A driver's seat stands on the hood of a tow tractor, and this piece carries it, so that the hood's thin plastic shell doesn't have to. It is welded on top of two 8 mm ribs at y = ±270 to 278, whose upper edges are at z = 704. Positions are from the floor under the rear axle, x to the tail. The seat's feet stand at z = 722, with the shell in between, and are held by M8 bolts at x = -740 and -400, y = ±180. The seat's lead comes down at (-520, 0) and needs a clip nearby. The load is 1,100 N of driver and 13 kg of seat. One per tractor, 150 a year.

I span the ribs with one flat plate, laser-cut from 8 mm S235. Eight millimetres gives the M8 bolts a full diameter of thread and leaves 10 mm below the seat's feet for the shell and spacers.

It is 400 x 572 mm, so it overhangs each rib by 8 mm, where the outer weld runs. A 240 x 280 mm window saves weight and lets the lead through, which leaves an 80 mm bar under each pair of bolts. A tapped M5 hole at x = -410 takes the lead's clip.

Each bolt brings (1,100 + 130) / 4 = 307 N, 94 mm from the rib's middle. That bends a bar with 29 N·m, or 34 MPa beside the window, and the rear bar with 36 MPa at the clip's hole, which leaves 75 mm of its width; the bolts' holes lie beyond the window's ends, where the plate is wider. If the driver leans so far that one bar takes everything, it sees up to 72 MPa, still well below the yield strength.

The part in OpenSCAD (millimetres):

```openscad
// Seat plate; z = 0 is its underside, which lies on the ribs 704 above the floor.

$fn = 96;
eps = 0.01;

BOTH = [-1, 1]; // left, right

CLIP_REACH = 11.5;
RIB_Y = 270;
RIB_T = 8;
SEAT_BOLT_X = [-740, -400];
SEAT_BOLT_Y = 180;
SEAT_CLIP_X = -410;

module rounded_rectangle(size, r) {
    offset(r = r)
        offset(delta = -r)
            square(size, center = true);
}

module hole(r) {
    translate([0, 0, -eps])
        cylinder(r = r, h = RIB_T + 2 * eps);
}

difference() {
    translate([(SEAT_BOLT_X[0] + SEAT_BOLT_X[1]) / 2, 0, 0])
        linear_extrude(height = RIB_T)
            difference() {
                rounded_rectangle([400, 2 * (RIB_Y + RIB_T + 8)], 15);
                rounded_rectangle([240, 280], 30);
            }

    for (x = SEAT_BOLT_X, side = BOTH)
        translate([x, side * SEAT_BOLT_Y, 0])
            hole(4);

    translate([SEAT_CLIP_X, CLIP_REACH, 0])
        hole(2.5);
}
```
